Sheets like this are stacked and joined to make the stator core of a six-pole servo motor. They carry the alternating flux and hold the winding.

What the sheet has to suit:

- Housing: an aluminium bore of 170 +0.03 mm, shrunk on. The fit must be 0.25 to 0.30 mm tight on the diameter.
- Rotor: 98.8 mm across, concentric, turning at 3,000 rpm. Its magnets cover 50° of each 60° pole and give about 0.8 T in the gap.
- Winding: 18 coils of nine turns, each turn five wires of 1.25 mm, one coil side to a slot. Liners are 0.25 mm thick; the wires go in from the bore.
- Joining: six seams along the outside of the stack, which must not stand proud of the rim.

120,000 sheets a year.

At 3,000 rpm six poles make 150 Hz, so the sheet has to be thin electrical steel: M400-50A, 0.5 mm. With 120,000 a year, stamping is the obvious process.

Eighteen coils need 36 slots. The bore is 100 mm, which leaves 0.6 mm round the rotor. Parallel teeth 4.6 mm wide take the flux of an 8.7 mm slot pitch: 0.8 × 8.7 / 4.6 = 1.5 T. The 12 mm yoke carries half a pole, 0.8 × 43.6 / 2 / 12 = 1.45 T. Both stay short of hard saturation.

Each slot then has about 130 mm² for 55 mm² of copper, a fill that can be wound by hand. The 2.5 mm mouth passes single wires, and 1 mm corner radii spare the liner.

The rim is 170.3 mm, ground to h5 as a stack, for the shrink fit. Six grooves 4 mm wide sink the weld seams below it. Each lies behind a tooth, where the yoke has most iron.

The part in build123d (millimetres):

```python
"""Stator lamination."""

import math
from build123d import *

STATOR_D = 170
STATOR_SHEET, STATOR_BORE = 0.5, 100
STATOR_SHRINK = 0.3
SLOTS, SLOT_MOUTH, TOOTH_W, TOOTH_TIP, TOOTH_SHOULDER, YOKE = 36, 2.5, 4.6, 1, 2.5, 12
SLOT_R = 1
WELDS, WELD_W, WELD_DEPTH, WELD_R = 6, 4, 1.5, 0.5  # grooves for the seams that make the sheets a pack


def slot_side(r, inset=0.0):
    """The point at radius r on the flank of the slot that lies along +x; the teeth have parallel sides."""
    half = math.radians(180 / SLOTS)
    return r, r * math.tan(half) - (TOOTH_W / 2 + inset) / math.cos(half)


SLOT_TOP, SLOT_BOTTOM = STATOR_BORE / 2 + TOOTH_SHOULDER, STATOR_D / 2 - YOKE
FIRST_SLOT = 180 / SLOTS
SLOT_HALF = [(STATOR_BORE / 2 - 1, SLOT_MOUTH / 2), (STATOR_BORE / 2 + TOOTH_TIP, SLOT_MOUTH / 2), slot_side(SLOT_TOP), slot_side(SLOT_BOTTOM)]
SLOT_OUTLINE = [(x, -y) for x, y in SLOT_HALF] + SLOT_HALF[::-1]

with BuildSketch() as slot:
    Polygon(*SLOT_OUTLINE, align=None)
    fillet(slot.vertices().group_by(Axis.X)[-1], SLOT_R)
with BuildPart() as lamination:
    with BuildSketch():
        Circle((STATOR_D + STATOR_SHRINK) / 2)
        Circle(STATOR_BORE / 2, mode=Mode.SUBTRACT)
        with PolarLocations(0, SLOTS, FIRST_SLOT):
            add(slot.sketch, mode=Mode.SUBTRACT)
        with PolarLocations(STATOR_D / 2, WELDS):  # each behind a tooth
            RectangleRounded(2 * WELD_DEPTH, WELD_W, WELD_R, mode=Mode.SUBTRACT)
    extrude(amount=STATOR_SHEET)

result = lamination.part
```
